One wheel of a glacier rover turns on this shaft, which a motor drives from inside the body. Distances run outward from the frame's face.

- Two ball bearings, 15 mm bore and 9 mm wide, at −2 to 7 and 22 to 31, with a spacer between their outer rings. The shaft must hold the inner rings endwise.
- A lip seal for a 20 mm shaft at 33 to 40.
- The wheel's hub: 15 mm bore with a 5 mm keyway, from 43.5 to 67, clamped by an end washer and an M6 screw.
- The motor's coupling: 12 mm bore with a 4 mm keyway, from −22 to −11; its elastic spider begins at −22.
- Loads: 550 N across the shaft at 57, and 15 N m of torque.
- Wet snow outside.

Yearly need: 20.

Snow reaches the hub end and a seal lip must run on bare metal, so I choose stainless 303, which also turns well.

The seal's 20 mm land doubles as a collar: the outer bearing stops against one side and the hub against the other. A clip in a 12 mm groove at −2 holds the inner bearing. The shaft ends at 66.5, half a millimetre inside the hub, so the washer clamps the hub and not the shaft.

Bending is worst at the outer bearing: 550 × 30.5 / 331 mm³ = 51 MPa. Torque is worst in the keyed 12 mm stub. Counted as a 9.5 mm circle it sees 89 MPa, which the steel stands.

The stub's keyseat runs out at the shaft's end, so the key slides in and the spider keeps it there. Both bearing seats are turned in one clamping, on a centre, and the keyseats are milled last.

The model, in CadQuery:

```python
"""Wheel shaft."""

import cadquery as cq

WHEEL_Z = 57
RIM_T = 1.5
AXLE_RECESS = 2
AXLE_BEARING = (15, 32, 9, 20.4)  # 6002, sealed, with grease for -40 C: bore, outside, width, inner ring
SPACER_L = 15
SEAL = (20, 30, 7)
INNER_BEARING_Z = -AXLE_RECESS
OUTER_BEARING_Z = INNER_BEARING_Z + AXLE_BEARING[2] + SPACER_L
COLLAR_Z = OUTER_BEARING_Z + AXLE_BEARING[2]
CLIP_GROOVE, CLIP_T = 12, 1.3  # E-clip DIN 6799
SHAFT_D, STUB_D, STUB_END, STUB_SHOULDER, SHAFT_END, END_THREAD_L = 15, 12, -22, -7, 66.5, 15
HUB_T = 12
HUB_Z = WHEEL_Z - RIM_T - HUB_T
HUB_KEY, HUB_KEY_Z, STUB_KEY = (5, 18, 3), 55, (4, 12, 2.5)  # DIN 6885 A and B: width, length, depth in the shaft


def tapped(z, d, pitch, length):
    """A blind thread down from z, in a core hole that runs three pitches deeper and ends in the drill's point."""
    core, depth = d - pitch, length + 3 * pitch
    return turned((0, z), (d, z), (d, z - length), (core, z - length), (core, z - depth), (0, z - depth - 0.3 * core))


def turned(*profile):
    """A body of revolution about z from (diameter, z) corners."""
    return cq.Workplane("XZ").polyline([(d / 2, z) for d, z in profile]).close().revolve(360, (0, 0), (0, 1))


JOURNAL_D, HUB_SEAT_D, STUB_SEAT_D = SHAFT_D + 0.01, SHAFT_D - 0.02, STUB_D - 0.02  # the journal is m5
GROOVE_Z = INNER_BEARING_Z - CLIP_T - 0.05
STUB_KEY_Z, STUB_KEYSEAT = STUB_END + STUB_KEY[1] / 2, (STUB_KEY[0], STUB_KEY[1] + STUB_KEY[0], STUB_KEY[2])  # open to the shaft's end, where the spider keeps the key in


def keyseat(key, z, shaft_d):
    width, length, depth = key
    return (
        cq.Workplane("YZ")
        .workplane(offset=shaft_d / 2 - depth)
        .center(0, z)
        .slot2D(length, width, 90)
        .extrude(depth + 1)
    )


def make_wheel_shaft():
    shaft = turned(
        (0, STUB_END), (STUB_SEAT_D - 1, STUB_END), (STUB_SEAT_D, STUB_END + 0.5), (STUB_SEAT_D, STUB_SHOULDER), (SHAFT_D - 1, STUB_SHOULDER), (JOURNAL_D, STUB_SHOULDER + 0.5),
        (JOURNAL_D, GROOVE_Z), (CLIP_GROOVE, GROOVE_Z), (CLIP_GROOVE, INNER_BEARING_Z), (JOURNAL_D, INNER_BEARING_Z), (JOURNAL_D, COLLAR_Z), (SEAL[0], COLLAR_Z),
        (SEAL[0], HUB_Z - 1.5), (SEAL[0] - 1, HUB_Z), (HUB_SEAT_D, HUB_Z), (HUB_SEAT_D, SHAFT_END - 0.5), (HUB_SEAT_D - 1, SHAFT_END), (0, SHAFT_END),
    )
    return (
        shaft
        .cut(keyseat(HUB_KEY, HUB_KEY_Z, SHAFT_D))
        .cut(keyseat(STUB_KEYSEAT, STUB_KEY_Z, STUB_D))
        .cut(tapped(SHAFT_END, 6, 1, END_THREAD_L))
    )


result = make_wheel_shaft()
```
